Hot, filtered nitrogen at up to 85 °C has to reach eight nozzles evenly through this piece, which sits on the outside of a wafer-drying chamber. It lies on a gasketed pad 32 × 160 mm; the nozzles lie 9, 27, 45 and 63 to either side of the pad's centre along its length, each with an M6 stud 7 long and a 0.9 orifice, and the pad has M4 threads 11.5 each side at the centre and 72 to either end. Gas enters at one end through a G1/4 fitting with 9 mm of thread, normally at 2.4 bar with surges to 4; no particles or rust may reach the wafers, and 300 are needed a year.

Clean hot gas and small threads point to 316L, milled from bar to the pad's 32 × 160.

One 8 mm gallery is gun-drilled from the inlet end, 148 deep, so the far end needs no plug. Its 50 mm² is ten times the eight orifices' 5.1 mm², which keeps the pressure nearly equal at every nozzle.

The bar is 23 high with the gallery 12.5 above the gasket. That leaves 3.9 mm over the G1/4 thread and 5.9 under it; at 4 bar the stress there is below 1 MPa. Each nozzle has an M6 thread 8 deep, and its core hole runs on into the gallery. Six 4.5 holes pass the screws, 2.7 mm clear of the inlet's thread at the nearest.

The model, in FreeCAD:

```python
"""Gas manifold."""

import FreeCAD as App
import Part
from FreeCAD import Vector


def grid(xs, ys):
    return [(x, y) for x in xs for y in ys]


def row(count, pitch, middle=0):
    return [middle + (k - (count - 1) / 2) * pitch for k in range(count)]


CLEAR = {3: 3.4, 4: 4.5, 5: 5.5, 6: 6.6, 8: 9, 10: 11}  # clearance holes
G14, G18 = 13.16, 9.73  # pipe threads ISO 228
PITCH = {3: 0.5, 4: 0.7, 5: 0.8, 6: 1, 8: 1.25, 10: 1.5, G18: 0.907, G14: 1.337, 16: 1.5, 20: 1.5, 25: 1.5, 32: 1.5}
CORE = {d: round(d - pitch, 1) for d, pitch in PITCH.items()}  # tapping drills
MANIFOLD = (32, 160, 23)
GALLERY_D = 8
GALLERY_Z = 12.5
NOZZLES, MANIFOLD_SCREWS = [(0, y) for y in row(8, 18)], grid((-11.5, 11.5), row(3, 72))
GAS_NOZZLE = (6, 8, 2.5, 0.9)
NOZZLE_STUD = 7


def level(points, z):
    return [(x, y, z) for x, y in points]


def drill(shape, places, d, depth, along=(0, 0, -1)):
    return shape.cut([Part.makeCylinder(d / 2, depth, Vector(*p), Vector(*along)) for p in places])


def tap(shape, places, d, depth, along=(0, 0, -1)):
    """A blind thread, its core drilled two pitches deeper."""
    shape = drill(shape, places, d, depth, along)
    return drill(shape, places, CORE[d], depth + 2 * PITCH[d], along)


nozzle_thread = GAS_NOZZLE[0]

w, length, h = MANIFOLD
bar = Part.makeBox(w, length, h, Vector(-w / 2, -length / 2, 0))
bar = drill(bar, [(0, length / 2, GALLERY_Z)], GALLERY_D, length - 12, (0, -1, 0))
bar = tap(bar, [(0, length / 2, GALLERY_Z)], G14, 11, (0, -1, 0))
bar = drill(bar, level(NOZZLES, 0), nozzle_thread, NOZZLE_STUD + 1, (0, 0, 1))
bar = drill(bar, level(NOZZLES, 0), CORE[nozzle_thread], GALLERY_Z, (0, 0, 1))
bar = drill(bar, level(MANIFOLD_SCREWS, h), CLEAR[4], h)

result = bar.removeSplitter()
Part.show(result)
```
